The lid of a mist chamber must keep damp air and splashes in, and comes off for cleaning. Design the seal between them, 200 a year.
- The chamber's rim is 122 x 186 mm outside, with 25 mm corners. Its opening is 90 x 154 mm, with 9 mm corners.
- Eight round bosses, 8 mm across and 1.6 mm high, stand on the rim. The lid is screwed down hard on them. Measured from the centre, three are on each long side, 54.5 mm out and 60 mm apart, and one on each short side, 86.5 mm out.
- Inside is mist with 0.2 % hydrogen peroxide, at hardly any pressure.
- The lid is a 4 mm plate of ABS and must not be bent by the seal.
- It must go back in place without glue.

The bosses fix the gap at 1.6 mm, so the thickness decides the squeeze. A 2 mm sheet is pressed by 20 %, enough to follow a moulded rim. Thinner stock of 1.5 mm wouldn't touch.

EPDM stands up to water and dilute peroxide. It must be soft closed-cell sponge, not solid rubber. Solid EPDM of 60 Shore A takes at least 0.8 N/mm² for this squeeze. Over the gasket's 7900 mm² that is 6.3 kN, or 790 N a screw, and the lid would bow up between its screws by most of the 0.4 mm squeeze. Soft sponge takes about 0.03 N/mm², or 30 N a screw, and bows the lid by about 0.1 mm, which the squeeze covers.

I cut the gasket from sheet with the laser, so it needs no tool.

It covers the whole rim. The holes are 8.4 mm, 0.2 mm clear all round, so the bosses hold the gasket in place while the lid is off. Inside each hole 5.3 mm of rubber run on unbroken, and this is the seal. The 2.3 mm outside the holes only keep the ring in one piece.

The part in FreeCAD (millimetres):

```python
"""Chamber gasket."""

import FreeCAD as App
import Part
from FreeCAD import Vector

WALL = 3
GASKET_T = 2
CHAMBER = (96, 160, 120)
CHAMBER_RIM = 13
LID_BOSS_D = 8
SIDES = (-1, 1)


def rods(d, points, z0, z1):
    """A pattern of round bosses."""
    return [Part.makeCylinder(d / 2, z1 - z0, Vector(x, y, z0)) for x, y in points]


def holes(shape, d, points, z0=-1, z1=1999):
    return shape.cut(rods(d, points, z0, z1))


def rounded_box(length, width, radius, z0, z1):
    """A centred box with rounded upright edges."""
    box = Part.makeBox(length, width, z1 - z0, Vector(-length / 2, -width / 2, z0))
    upright = [e for e in box.Edges if e.BoundBox.ZLength > (z1 - z0) / 2]
    return box.makeFillet(radius, upright)


CHAMBER_SCREWS = [(s * (CHAMBER[0] + CHAMBER_RIM) / 2, y) for s in SIDES for y in (-60, 0, 60)] + [(0, s * (CHAMBER[1] + CHAMBER_RIM) / 2) for s in SIDES]


def chamber_rim(height):
    return rounded_box(CHAMBER[0] + 2 * CHAMBER_RIM, CHAMBER[1] + 2 * CHAMBER_RIM, 12 + CHAMBER_RIM, 0, height)


gasket = chamber_rim(GASKET_T)
gasket = gasket.cut(rounded_box(CHAMBER[0] - 2 * WALL, CHAMBER[1] - 2 * WALL, 12 - WALL, -1, GASKET_T + 1))
gasket = holes(gasket, LID_BOSS_D + 0.4, CHAMBER_SCREWS)

result = gasket
Part.show(result)
```
